We need the shaft of a small robot's oar, four a year. It joins a pivoting hub to a paddle and must keep the blade square to the stroke.

All distances are from the hub's pivot axis. The hub has a 2.1 mm bore from 3.3 to 8, with an M2 set screw at 5.8. The paddle's socket opens at 66 and is 5.3 deep, with 0.05 for glue all round a 2 mm shaft. Over its last 4 mm it has a flat 0.65 from the centre, in the same plane as the set screw's tip. Between about 9 and 19 the shaft slides to and fro on a nylon edge, once a stroke.

The blade's centre of pressure is at about 101. If the paddle jams halfway through its return, the motor can push there with 1.6 N. It lives in fresh water and spray.

Drawn 316 rod, 2 mm, already has the size, the finish for the sliding edge and the resistance to water, so I only cut it, chamfer it and grind the keys. At the hub's mouth that jam gives 1.6 × 93 = 149 N mm, or about 190 MPa in a 2 mm round, which drawn stainless bears.

It is 68 long: from the bore's floor at 3.3 to the socket's floor at 71.3.

Round ends would let the blade twist, so each end has a flat 0.6 from the centre. One runs from 1 to 4 along the rod and lies under the set screw, which lands at 2.5. The other covers the last 4.5, a little more than the socket's key, and leaves it 0.05 for glue. Both are ground in one holding, because any angle between them would set the blade askew. The length that slides on the edge stays fully round.

The model, in build123d:

```python
"""Oar rod. z runs along it from its hub end, which lies 3.3 from the hub's pivot axis."""

from build123d import *

UP = (Align.CENTER, Align.CENTER, Align.MIN)
PIN = 2  # the rod's diameter
LEAD_IN = 0.3
ROD_L = 68
ROD_FLAT, ROD_FLATS = 0.6, [(1, 4), (ROD_L - 4.5, ROD_L)]  # two flats in one plane, this far off the axis, keep the blade square


def rod(diameter, length, lead_in):
    with BuildPart() as stock:
        Cylinder(diameter / 2, length, align=UP)
        chamfer(stock.edges().filter_by(GeomType.CIRCLE), lead_in)
    return stock.part


with BuildPart() as oar:
    add(rod(PIN, ROD_L, LEAD_IN))
    for start, end in ROD_FLATS:
        with Locations((-ROD_FLAT, 0, start)):
            Box(PIN, PIN, end - start, align=(Align.MAX, Align.CENTER, Align.MIN), mode=Mode.SUBTRACT)

result = oar.part
```
